Each side of a toy robot's head has a blue ring with a white, loudspeaker-like cap in its middle. Design the cap; 200,000 are needed a year.
- It sits in the ring's round pocket: 38.2 mm across at its floor and 38.4 mm at its mouth, 8.5 mm deep, with a 0.8 mm radius in the bottom corner.
- A rib on the pocket's floor, 2 mm wide and 2 mm high, reaches 2.6 mm in from the wall and sets which way up the cap goes.
- It should look like a grille, without real openings.
- It must not come off under the 90 N pull of the toy standard.
- It is often the first thing to hit the floor in a 0.85 m drop.

A hollow dome in ABS, injection moulded, gives the look and can take a knock. Its wall is 1.8 mm at the crown and down the side, but thickens to 2.4 mm at the shoulder between them. That is a third more, where a wall in ABS should vary by no more than a quarter, so the shoulder can sink. Before the mould is cut, the edge where the hollow's side meets its dome must go up by 0.7 mm, from 7.5 to 8.2 mm over the rim; the wall is then about 1.8 mm there too. The cap is 38 mm across, 0.1 mm clear of the pocket all round at the floor and 0.3 mm at the mouth, which the glue has to fill, and stands 13.9 mm over the pocket's floor, so the crown rises well past the ring.

The straight side is as deep as the pocket, and glue holds it there: 90 N on π × 38 × 8.5 mm is under 0.1 MPa. A notch 2.2 mm wide in the rim fits over the rib, so the grille always lies level. A 0.5 mm chamfer round the rim makes room for the pocket's corner radius, all but 0.02 mm, by which the cap stands off the floor; that does no harm.

The grille is seven rows of grooves, 1.7 to 2 mm wide, 0.6 mm deep near the crown and 0.8 mm at the outermost ends, at 3.9 mm pitch. A rib of 1.2 to 1.4 mm runs down their middle. Being grooves and not slots, they leave the wall closed and need no slides: all of them face the way that the mould opens.

The model, in build123d:

```python
"""Ear cap, about z: the pocket's floor lies at z = 1.5 and its mouth at z = 10; the notch is on +x."""

import math
from itertools import accumulate
from build123d import *

def polygon(*points):
    return tuple((u, v, 0) for u, v in points)


WALL = 1.8
DRAFT = 0.6
COVE, ROOT = 0.8, 0.5  # radius of the hollow's inside corner, and the rim's chamfer
EAR_CAP_R = 19
EAR_X = 10
EAR_TIP = 15.4
EAR_GROOVES, EAR_PITCH, EAR_GRILLE = 7, 3.9, 14  # a rib runs down the grille's middle


def UP(u, v, h): return Vector(u, v, h)


def prism(view, outline, h0, h1, grow=0.0, draft=DRAFT):
    """An outline, grown by `grow` at h0 and drawn up to h1, where it is smaller by its draft (larger, if negative). Points (u, v) lie on curves; (u, v, 0) is a corner."""
    flat = [Vector(p[0], p[1]) for p in outline]
    count = len(flat)
    turn = math.copysign(1, sum(flat[k - 1].cross(flat[k]).Z for k in range(count)))
    sides = [(flat[(k + 1) % count] - flat[k]).normalized().cross(Vector(0, 0, turn)) for k in range(count)]
    mitres = [(sides[k - 1] + sides[k]) / (1 + sides[k - 1].dot(sides[k])) for k in range(count)]
    corners, rims = [k for k in range(count) if len(outline[k]) == 3], []
    for h, by in ((h0, grow), (h1, grow - (h1 - h0) * math.tan(math.radians(draft)))):
        points, edges = [view((p + m * by).X, (p + m * by).Y, h) for p, m in zip(flat, mitres)], []
        for a, b in zip(corners, corners[1:] + [corners[0] + count]) if corners else [(0, count)]:
            run = [points[k % count] for k in range(a, b + 1)]
            steps = [0, *accumulate((flat[(k + 1) % count] - flat[k % count]).length for k in range(a, b))]
            edges.append(Edge.make_line(*run) if len(run) == 2 else Edge.make_spline(run if corners else run[:-1], periodic=not corners, parameters=steps))
        rims.append(edges)
    walls = [Face(Wire.make_polygon([a @ 0, a @ 1, b @ 1, b @ 0])) if a.geom_type == GeomType.LINE else Face.make_surface_from_curves(a, b) for a, b in zip(*rims)]
    return Solid(Shell([*walls, *(Face(Wire(edges)) for edges in rims)]))


def slab(view, u0, u1, v0, v1, h0, h1, draft=DRAFT):
    """A drafted block or rib."""
    return prism(view, polygon((u0, v0), (u1, v0), (u1, v1), (u0, v1)), h0, h1, draft=draft)


def ear_dome(grow=0.0):
    r = EAR_CAP_R + grow
    with BuildPart() as dome:
        with BuildSketch(Plane.XZ):
            with BuildLine():
                Polyline((0, EAR_TIP + grow), (0, 1.5), (r, 1.5), (r - 0.15, EAR_X + 0.8 + grow))
                TangentArc((0, EAR_TIP + grow), (r - 0.15, EAR_X + 0.8 + grow), tangent=(1, 0))
            make_face()
        revolve(axis=Axis.Z)
    return dome.part


rows = [EAR_PITCH * (k - (EAR_GROOVES - 1) / 2) for k in range(EAR_GROOVES)]
grooves = [slab(UP, *sorted((way * 0.9, way * math.sqrt(EAR_GRILLE ** 2 - y ** 2))), y - 0.7, y + 0.7, EAR_X, EAR_TIP + 1, -3) for y in rows for way in (1, -1)]
with BuildPart() as cap:
    add(ear_dome())
    fillet(cap.edges().filter_by(GeomType.CIRCLE).sort_by(SortBy.LENGTH)[-2], 1.2)
    add((Part() + grooves) - ear_dome(-0.6), mode=Mode.SUBTRACT)
    chamfer(cap.edges().group_by(Axis.Z)[0], ROOT)  # makes room for the pocket's corner radius
    with BuildPart(mode=Mode.SUBTRACT) as hollow:
        add(ear_dome(-WALL))
        fillet(hollow.edges().filter_by(GeomType.CIRCLE).sort_by(SortBy.LENGTH)[-2], COVE)
    add(slab(UP, EAR_CAP_R - 3, EAR_CAP_R + 1, -1.1, 1.1, 1, 3.7, 0), mode=Mode.SUBTRACT)

result = cap.part
```
